Base of a window robot; everything mounts on it. Datum: robot centre on the glass, z away from it; "twin" means half a turn on.

- Shell: cavity 217.6 square; 6 mm bosses end at z 41, at (101, ±57), (74, 101), (-18, 101) and twins.
- Tracks: seats z 24, at (66.5, 50.8), (66.5, -38.7), (101, -14.7) and twins; belts pass through at x ±84.
- Fan: three ears, z 32.6, radius 45, at 90, 210, 330°; inlet 27 mm; foam gasket on the floor, 70 mm inside and 80 outside.
- Tanks: seats z 22.6, at (38, -66.5), (80, -66.5) and twins.
- Battery: 52 x 31 x 20, at (18, 72.5).
- Circuit board: underside z 30, screws at (-53, -51), (-64, -91), (20, -51), (12, -91).
- Corner units: beyond ±93 both ways; their ears lie on the floor, with screws at (89, 102), (102, 81) and the same at each quarter turn.
- Speaker: 20 mm across, 4 deep, rim 1 thick; faces a grid in the shell's wall, with the middle of its face at (-105.6, 73), z 35.
- Glass sensor: 13 x 7.5 x 4.5, looks at the glass from z 13.2, at (-22, -57).
- Lead clamp: seats z 34, at (-85.5, -66), (-72.5, -66); lead 4 mm.
- Pressure sensor's hose: 4 mm outside, soft, from the suction chamber at (31, -56).
- Air outlets: slots in the shell's wall at y -111, from x -68.5 to -34.5.
- Floating plate: hung at (±60, ±73), travel 1.5 each way, wells rising to z 16. Its seal lip, 101.4 x 191.4, rides at z 11.2.

Suction of 3 kPa inside the lip pulls with 57 N. Damp air. 60,000 a year.

The floor has to carry 57 N of suction out to the track seats, so I mould it in PC-ABS, which is tougher than plain ABS at the roots of tall bosses. The floor is 2.2 mm thick with its underside at z 16, where the plate's wells stop against it. Ribs 1.3 mm wide and 3 mm high stiffen it without thick sections.

A skirt hangs from the floor to z 8.8. Its inside is 100.6 x 190.6, so the lip is bent 0.4 mm a side, and it is long enough for the lip's whole travel. A flared mouth lets the lip in.

The shell's bosses end 23 mm above the floor. Hollow towers with a 7 mm bore rise to meet them, so a short screw and its driver go up inside. Four wider towers hold the plate's springs round central posts. The seats for fan, tracks, tanks and circuit board are drafted bosses on the upper side, formed in one half of the mould.

CAD program (FreeCAD, mm):

```python
"""Chassis."""

import math
import FreeCAD as App
import Part
from FreeCAD import Vector

DRAFT = 1
RIB_DRAFT = 0.5
WALL = 2.2
THIN = 1.6
RIB = 1.3
PILOT = 2.4
CLEAR = 3.3
BOSS = 6
SMALL_PILOT = 1.85
SMALL_BOSS = 5
VENT_X = -51.5
VENTS = 10
VENT_PITCH = 3.5
LEAD_D = 4
CASE_SCREWS = [(s * x, s * y) for s in (1, -1) for x, y in ((101, 57), (101, -57), (74, 101), (-18, 101))]
CASE_JOINT_Z = 41
TRACK_X, SLOT = 84, (22, 94)
EYE_AT = (-22, -57)
EYE_BODY = (13, 7.5, 4.5)
EYE_Z = 13.2
POSTS = [(x, y) for x in (60, -60) for y in (73, -73)]  # the floating plate hangs from these
WELL_TOP = 14.5
POST_Z = 11.4
SEAL = (95, 185)
SEAL_R = 12
SKIRT_GAP = 2.8
SKIRT_Z = 8.8
CHASSIS_W, FLOOR_Z, RIM_Z, CORNER_CUT = 216.6, 16, 23, 93
DECK_Z = FLOOR_Z + WALL
SPRING_SEAT_Z, TOWER_BORE = 20.2, 7
PLATE_SPRING = dict(wire=0.5, outer=9, active_coils=3, free_length=11, fitted_length=SPRING_SEAT_Z - WELL_TOP)
INLET_D = 29
BATTERY_AT = (18, 72.5)
BATTERY = (52, 31, 20)
PAD_FITTED = 2.2
BATTERY_Z = DECK_Z + PAD_FITTED
BOARD_Z = 30
BOARD_SCREWS = [(-53, -51), (-64, -91), (20, -51), (12, -91)]
CLAMP_AT = (-79, -66)
CLAMP_SPAN = 13
CLAMP_Z = 34
SPEAKER_AT = (-105.6, 73, 35)
SPEAKER_D = 20
SPEAKER_RIM = (1.6, 1)
TAP_AT, TAP_Z = (31, -56), 27
CORNER = 106
BRACKET_SCREWS = [(-17, -4), (-4, -25)]
EAR_TOP = DECK_Z + 3.5
EAR_SCREW_L = 9.5
BELT_SPAN = 57.1
BELT_STRETCH = 0.3  # sets the track's wheels this much further apart than the slack belt would
WHEEL_SPAN = BELT_SPAN + BELT_STRETCH
AXLE_Y = 27.3
CUP_R = 13.8
CASE_WALL = 1.8
LUGS = [(-23.5, 17.5), (66, 17.5), (42, -17)]
LUG_Z = 24
GASKET = (70, 80)
HOOD_TOP = 34.4
FAN_EAR_R = 45
FAN_WALL = 1.8
FAN_SCREWS = [(FAN_EAR_R * math.cos(math.radians(a)), FAN_EAR_R * math.sin(math.radians(a))) for a in (90, 210, 330)]
TANK_Z = 24.6
LID_T = 2
TANK_SCREWS, TANK_RESTS = [(38, -66.5), (80, -66.5)], [(36, -93), (84, -88)]


def drafted(xs, ys, z0, z1, draft=DRAFT, radius=0):
    """Extrudes a rectangle, given by its edges, from z0 to z1, narrowing on the way."""
    inset = abs(z1 - z0) * math.tan(math.radians(draft))
    (x0, x1), (y0, y1) = sorted(xs), sorted(ys)
    start = span(xs, ys, z0, radius)
    end = span((x0 + inset, x1 - inset), (y0 + inset, y1 - inset), z1, radius - inset if radius else 0)
    return Part.makeLoft([start, end], True, True)


def posts(spots, d, z0, z1, draft=RIB_DRAFT):
    """Round bosses or cored holes from z0 to z1, d across at z1 and wider at z0."""
    high = abs(z1 - z0)
    if not draft:
        return [Part.makeCylinder(d / 2, high, Vector(x, y, min(z0, z1))) for x, y in spots]
    wide = d / 2 + high * math.tan(math.radians(draft))
    return [Part.makeCone(wide, d / 2, high, Vector(x, y, z0), Vector(0, 0, 1 if z1 > z0 else -1)) for x, y in spots]


def holes(spots, d, z0, z1):
    return posts(spots, d, z0, z1, 0)


def cored(spots, d, mouth, floor):
    """Holes left by drafted core pins, d across at the mouth."""
    return posts(spots, d - 2 * abs(floor - mouth) * math.tan(math.radians(RIB_DRAFT)), mouth, floor)


def span(xs, ys, z, radius=0):
    """A rectangle at height z, by its edges."""
    (x0, x1), (y0, y1) = sorted(xs), sorted(ys)
    if not radius:
        return Part.makePolygon([Vector(x, y, z) for x, y in ((x0, y0), (x1, y0), (x1, y1), (x0, y1), (x0, y0))])
    centres = [(x1 - radius, y1 - radius), (x0 + radius, y1 - radius), (x0 + radius, y0 + radius), (x1 - radius, y0 + radius)]
    arcs = [Part.makeCircle(radius, Vector(x, y, z), Vector(0, 0, 1), 90 * i, 90 * i + 90) for i, (x, y) in enumerate(centres)]
    edges = []
    for arc, following in zip(arcs, arcs[1:] + arcs[:1]):
        edges += [arc, Part.makeLine(arc.valueAt(arc.LastParameter), following.valueAt(following.FirstParameter))]
    return Part.Wire(edges)


def opposite(spots):
    """The spots, and their twins half a turn about the robot's middle."""
    return [(s * x, s * y) for s in (1, -1) for x, y in spots]


def around(centre, size):
    return centre - size / 2, centre + size / 2


MIDDLE = [(0, 0)]
QUADRANTS = [(1, 1), (-1, 1), (-1, -1), (1, -1)]


def wall_webs(width, wall):
    """From each of the case's screws to the wall beside it."""
    webs = []
    for x, y in CASE_SCREWS:
        if abs(x) > abs(y):
            xs, ys = (x, math.copysign(wall, x)), around(y, width)
        else:
            xs, ys = around(x, width), (y, math.copysign(wall, y))
        webs.append(drafted(xs, ys, DECK_Z, RIM_Z, RIB_DRAFT))
    return webs


def seal_prism(grow, z0, z1, draft=DRAFT):
    """The seal's outline, grown all round and extruded from z0 to z1."""
    xs, ys = [around(0, v + 2 * grow) for v in SEAL]
    return drafted(xs, ys, z0, z1, draft, SEAL_R + grow)


DRIVE_SCREWS = opposite([(TRACK_X - z, AXLE_Y - x) for x, z in LUGS])
CORNER_SCREWS = opposite([spot for x, y in BRACKET_SCREWS for spot in ((CORNER + x, CORNER + y), (-CORNER - y, CORNER + x))])
CLAMP_SCREWS = [(CLAMP_AT[0] + s * CLAMP_SPAN / 2, CLAMP_AT[1]) for s in (1, -1)]
TOWERS = [(CASE_SCREWS, TOWER_BORE, CASE_JOINT_Z, 2), (POSTS, PLATE_SPRING["outer"] + 1, SPRING_SEAT_Z + 2, 2)]  # spots, bore, top, roof
CHASSIS_RIBS = [((52, 57), (95, 57)), ((-95, 57), (-52, 57)), ((0, 49), (0, 56)), ((-52, 49), (-52, 107)), ((-52, 49), (0, 49)), ((-25, 49), (-25, 107)), ((52, 49), (52, 107)),
                ((0, 49), (52, 49)), ((-52, 93), (92, 93)), ((49, -107), (49, 49)), ((-49, -107), (-49, 49)), ((-49, -50), (49, -50)), ((-49, -74), (49, -74)), ((0, -107), (0, -50)), ((49, -57), (95, -57)),
                ((-88, -80), (-49, -80)), ((-88, -80), (-88, -57)), ((-95, -57), (-49, -57))]

half = CHASSIS_W / 2
outside = around(0, CHASSIS_W)
inside = around(0, CHASSIS_W - 2 * CASE_WALL)
chassis = drafted(outside, outside, FLOOR_Z, RIM_Z)
chassis = chassis.cut(drafted(inside, inside, RIM_Z, DECK_Z))
cuts = [drafted((sx * CORNER_CUT, sx * CHASSIS_W), (sy * CORNER_CUT, sy * CHASSIS_W), RIM_Z, FLOOR_Z) for sx, sy in QUADRANTS]
cuts.append(drafted(around(VENT_X, VENTS * VENT_PITCH + 2), (-half + 4, -CHASSIS_W), RIM_Z, FLOOR_Z))  # way to the air outlets
chassis = chassis.cut(cuts)
ribs = [Part.makeBox(x1 - x0 + RIB, y1 - y0 + RIB, 3, Vector(x0 - RIB / 2, y0 - RIB / 2, DECK_Z)) for (x0, y0), (x1, y1) in CHASSIS_RIBS]
chassis = chassis.fuse(ribs).removeSplitter()

# Skirt round the suction chamber, with a lead-in for the seal
chassis = chassis.fuse(seal_prism(SKIRT_GAP + THIN, FLOOR_Z, SKIRT_Z))
chassis = chassis.cut(seal_prism(SKIRT_GAP + 0.02, SKIRT_Z, FLOOR_Z, RIB_DRAFT))
chassis = chassis.cut(seal_prism(SKIRT_GAP + 0.5, SKIRT_Z, SKIRT_Z + 0.8, 35))

# Battery pocket
x, y = BATTERY_AT
chassis = chassis.fuse(drafted(around(x, BATTERY[0] + 4.4), around(y, BATTERY[1] + 4.4), DECK_Z, BATTERY_Z + 12, RIB_DRAFT, 3))
chassis = chassis.cut(drafted(around(x, BATTERY[0] + 1), around(y, BATTERY[1] + 1), BATTERY_Z + 12, DECK_Z, RIB_DRAFT, 1.4))

# Cradle behind the shell's grid: a baffle, two grooves for the speaker's rim and a rest under it
x, y, z = SPEAKER_AT
rim, opening = SPEAKER_D / 2 + 0.1, SPEAKER_D - 2 * SPEAKER_RIM[0]
chassis = chassis.fuse(drafted((x - 1.3, x + SPEAKER_RIM[1] + 1.5), around(y, 2 * (rim + RIB)), DECK_Z, z + 3, RIB_DRAFT))
for xs, wide, floor in (((x - 2, x + 4), opening + 0.2, z - opening / 2), ((x - 0.12, x + 4), opening + 0.2, DECK_Z), ((x - 0.12, x + SPEAKER_RIM[1] + 0.2), 2 * rim + 0.2, z - 8)):
    chassis = chassis.cut(drafted(xs, around(y, wide), z + 3, floor, RIB_DRAFT))
chassis = chassis.fuse(drafted((x - 0.5, x + 3), around(y, RIB), DECK_Z, z - SPEAKER_D / 2, RIB_DRAFT))

# Hollow towers for the shell's screws and the plate's springs
chassis = chassis.fuse(wall_webs(TOWER_BORE, half - 1))
for spots, bore, top, roof in TOWERS:
    chassis = chassis.fuse(posts(spots, bore + 2 * THIN, DECK_Z, top))
    chassis = chassis.cut(posts(spots, bore, FLOOR_Z, top - roof))
chassis = chassis.fuse(posts(CASE_SCREWS, TOWER_BORE + 2, CASE_JOINT_Z, CASE_JOINT_Z + 1, 10))
chassis = chassis.cut(posts(CASE_SCREWS, BOSS + 0.4, CASE_JOINT_Z + 1, CASE_JOINT_Z, 20))
chassis = chassis.cut(holes(CASE_SCREWS, CLEAR, CASE_JOINT_Z - 2, CASE_JOINT_Z))
chassis = chassis.fuse(posts(POSTS, BOSS, SPRING_SEAT_Z, POST_Z))
chassis = chassis.cut(cored(POSTS, PILOT, POST_Z, SPRING_SEAT_Z + 1))

# Bosses for fan, drives, board, lead clamp, tanks and corner units
for spots, top in ((FAN_SCREWS, HOOD_TOP - FAN_WALL), (DRIVE_SCREWS, LUG_Z), (BOARD_SCREWS, BOARD_Z), (CLAMP_SCREWS, CLAMP_Z)):
    chassis = chassis.fuse(posts(spots, BOSS, DECK_Z, top))
    chassis = chassis.cut(cored(spots, PILOT, top, FLOOR_Z if top == LUG_Z else DECK_Z))
x, y = CLAMP_AT
chassis = chassis.fuse(drafted(around(x, CLAMP_SPAN - BOSS + 2), around(y, 2), DECK_Z, CLAMP_Z - 0.8 * LEAD_D, RIB_DRAFT))  # saddle under the lead
chassis = chassis.fuse(posts(opposite(TANK_SCREWS), SMALL_BOSS, DECK_Z, TANK_Z - LID_T))
chassis = chassis.cut(cored(opposite(TANK_SCREWS), SMALL_PILOT, TANK_Z - LID_T, DECK_Z - 0.8))
chassis = chassis.fuse(posts(opposite(TANK_RESTS), 2.4, DECK_Z, TANK_Z - LID_T))
chassis = chassis.fuse(posts(CORNER_SCREWS, SMALL_BOSS, FLOOR_Z, EAR_TOP - EAR_SCREW_L - 0.4))
chassis = chassis.cut(cored(CORNER_SCREWS, SMALL_PILOT, DECK_Z, EAR_TOP - EAR_SCREW_L - 0.4))

# Pocket that the glass sensor is glued into, airtight
pocket, recess, window = [
    drafted(around(EYE_AT[0], EYE_BODY[0] + grow), around(EYE_AT[1], EYE_BODY[1] + grow), z0, z1, radius=max(grow / 2, 0.2))
    for grow, z0, z1 in ((2 * THIN, FLOOR_Z, EYE_Z - 1), (0.4, DECK_Z, EYE_Z), (-2, EYE_Z, EYE_Z - 1))
]
chassis = chassis.fuse(pocket).cut(recess).cut(window)

# Ring that centres the fan's gasket, air inlet and pressure tap
chassis = chassis.fuse(posts(MIDDLE, GASKET[0], DECK_Z, DECK_Z + 1, 0))
chassis = chassis.cut(holes(MIDDLE, GASKET[0] - 2 * RIB, DECK_Z, DECK_Z + 1))
chassis = chassis.cut(holes(MIDDLE, INLET_D, FLOOR_Z, DECK_Z))
chassis = chassis.fuse(posts([TAP_AT], 3.2, DECK_Z, TAP_Z))
chassis = chassis.cut(cored([TAP_AT], 1.5, TAP_Z, FLOOR_Z))

# Openings for the track modules
for s in (1, -1):
    for xs, ys in ((around(TRACK_X, SLOT[0] + 0.4), (-49, 50.5)), (around(TRACK_X, 30.6), around(AXLE_Y - WHEEL_SPAN, 8.8)), ((53.5, TRACK_X), around(AXLE_Y, 2 * CUP_R + 2))):
        opening = Part.Face(span([s * x for x in xs], [s * y for y in ys], FLOOR_Z, 1))
        chassis = chassis.cut(opening.extrude(Vector(0, 0, WALL)))

result = chassis.removeSplitter()
Part.show(result)
```
